- The front middle cover of a robot's base. It must come off quickly for work on the electronics, with no wires attached.
- Datum: floor under the wheel axle; y forward, z up.
- The base's outer shape, shared with its neighbours: top at z 180, front at y 275, a 70 mm radius between them, lower edge at z 36.
- Side covers meet it at x ±113. Their ledges run 7 mm inward, 3.6 mm below the outer shape.
- The rear cover meets it at y 32, where a round sensor housing of 104 mm diameter stands.
- A 4 mm metal deck ends at y 262, its underside at z 126.
- Lugs with M4 threads: (±100, 70), top at z 177.
- A computer below reaches z 169 and needs air above it.
- Knocks from feet and chairs. One needed a year.

This is a curved skin needed once, so a mould is out of the question. Powder-printed PA12 is tough enough for kicks and lets the clips grow from the inside.

The wall is 3 mm. It clears the side ledges by 0.6 mm and leaves 8 mm of air above the computer. The shell is 225.4 mm wide, which gives a 0.6 mm seam on each side, backed by the ledges.

Two 12 mm wide grips at x ±99 slide over the deck's edge as the shell is pushed on from the front. Their slots are 4.6 mm high with a flared mouth. The slot ends 0.5 mm from the deck, so a frontal knock soon bears on metal. With the front held this way, two M4 screws from above are enough. Their holes are 5.1 mm, to take up printing error. A half-round notch of 52.5 mm radius fits around the sensor housing.

The model, in CadQuery:

```python
"""Nose shell. The origin is on the floor under the wheel axle, as in the brief, but the front is -y here."""

import cadquery as cq

BASE_L, BASE_TOP, SKIRT_Z = 550, 180, 36
NOSE_R = 70
SEAM_X, SEAM_GAP = 113, 0.6
WALL = 3
PLAY = 0.3
COVER_SCREW, GRIP_X, GRIP_W, GRIP_L = (100, 70), 99, 12, 8  # nose and tail each have two screws on top, and grip the deck's edge
PLATE_T = 4
DECK_Z = 126
DECK_L = 524
LIDAR_Y = -32
LIDAR_D = 103
CLEAR = {3: 3.4, 4: 4.5, 5: 5.5, 6: 6.6}

front = -BASE_L / 2
back = LIDAR_Y - SEAM_GAP / 2
bend_y, bend_z = front + NOSE_R, BASE_TOP - NOSE_R

# the wall's section, from the skirt over the nose to the seam and back
shell = (
    cq.Workplane("YZ")
    .moveTo(front, SKIRT_Z)
    .lineTo(front, bend_z)
    .tangentArcPoint((bend_y, BASE_TOP), relative=False)
    .lineTo(back, BASE_TOP)
    .lineTo(back, BASE_TOP - WALL)
    .lineTo(bend_y, BASE_TOP - WALL)
    .tangentArcPoint((front + WALL, bend_z), relative=False)
    .lineTo(front + WALL, SKIRT_Z)
    .close()
    .extrude(SEAM_X - SEAM_GAP / 2, both=True)
)

edge = DECK_L / 2
middle, gap, mouth = DECK_Z + PLATE_T / 2, PLATE_T / 2 + PLAY, edge - GRIP_L
half = [(edge + 8, 7), (mouth, 7), (mouth, gap + 1.5), (mouth + 3, gap), (edge + 0.5, gap)]
grip = [(-u, middle + v) for u, v in half + [(u, -v) for u, v in half[::-1]]]
for x in (-GRIP_X, GRIP_X):
    shell = shell.union(
        cq.Workplane("YZ", origin=(x, 0, 0)).polyline(grip).close().extrude(GRIP_W / 2, both=True)
    )

top = cq.Workplane("XY", origin=(0, 0, BASE_TOP))
result = (
    shell.copyWorkplane(top)
    .pushPoints([(0, LIDAR_Y)])
    .hole(LIDAR_D + 2, 2 * WALL)
    .copyWorkplane(top)
    .pushPoints([(x, -COVER_SCREW[1]) for x in (COVER_SCREW[0], -COVER_SCREW[0])])
    .hole(CLEAR[4] + 2 * PLAY, 2 * WALL)
)
```
